- Divides a cooling duct: intake room below, finned heat sink and outlets above.
- Datum: the fan's upright axis, x forward, mm. At this height the duct's inner corners lie at (46.2, ±41.9), (12.5, ±62.1), (9.6, ±39.2) and (-31.2, ±39.2).
- A 40 mm square fan, opening 37.4 round a 21 mm hub, sits against the underside and blows up. Four M3 screws on a 32 mm square pass through the fan and this part into the fins.
- The fan's two thin wires rise at about (32, 12). Their plug is fitted later.
- It goes down into the duct already fixed to the heat sink.
- Damp air, occasional rain. The fan draws 1 W.
- 20,000 a year.

Only a flat divider is needed, clamped between fan and fins, so this is 1 mm polycarbonate sheet cut on a steel-rule die. It needs no fixings of its own, since the fan's four screws pass through 3.4 mm holes.

The outline follows the duct with about 0.4 mm of play all round, because the plate is lowered in blind with the heat sink. That play costs some air: about 370 mm of edge × 0.4 mm leaks through 150 mm², against some 640 mm² open round the fan's hub. A tighter edge would risk catching on the duct during assembly.

The fan hole is 35.5 mm. An 8 mm hole lets the two wires through.

The model, in CadQuery:

```python
"""Air baffle. Parts the duct's inlet from its outlets.

The origin lies 88 mm behind the fan's axis, on the plate's underside: x forward, y left, z up.
"""

import cadquery as cq


def pairs(*points):
    """Each point and its twin on the other side of the centre line."""
    return [(x, side * y) for x, y in points for side in (1, -1)]


def corners(dx, dy, x=0):
    return pairs((x + dx, dy), (x - dx, dy))


def both(*left):
    """A symmetric outline from its left half, front to back, as (x, y, corner radius)."""
    return [*left, *((x, -y, r) for x, y, r in reversed(left))]


SINK_X = 88
FAN_PITCH = 32
FAN_LEAD = (121, 12)
BAFFLE_T = 1

BAFFLE = both((133.8, 41.7, 5), (100.9, 61.4, 1), (97.9, 38.8, 5.2), (57.2, 38.8, 2))
BAFFLE_HOLES = [(SINK_X, 0, 35.5), (FAN_LEAD[0] - 1, FAN_LEAD[1], 8), *((x, y, 3.4) for x, y in corners(FAN_PITCH / 2, FAN_PITCH / 2, SINK_X))]

plate = cq.Workplane("XY").polyline([(x, y) for x, y, _ in BAFFLE]).close()
for x, y, d in BAFFLE_HOLES:
    plate = plate.moveTo(x, y).circle(d / 2)
plate = plate.extrude(BAFFLE_T)

for x, y, r in BAFFLE:
    plate = plate.edges(cq.selectors.NearestToPointSelector((x, y, BAFFLE_T / 2))).fillet(r)

result = plate
```
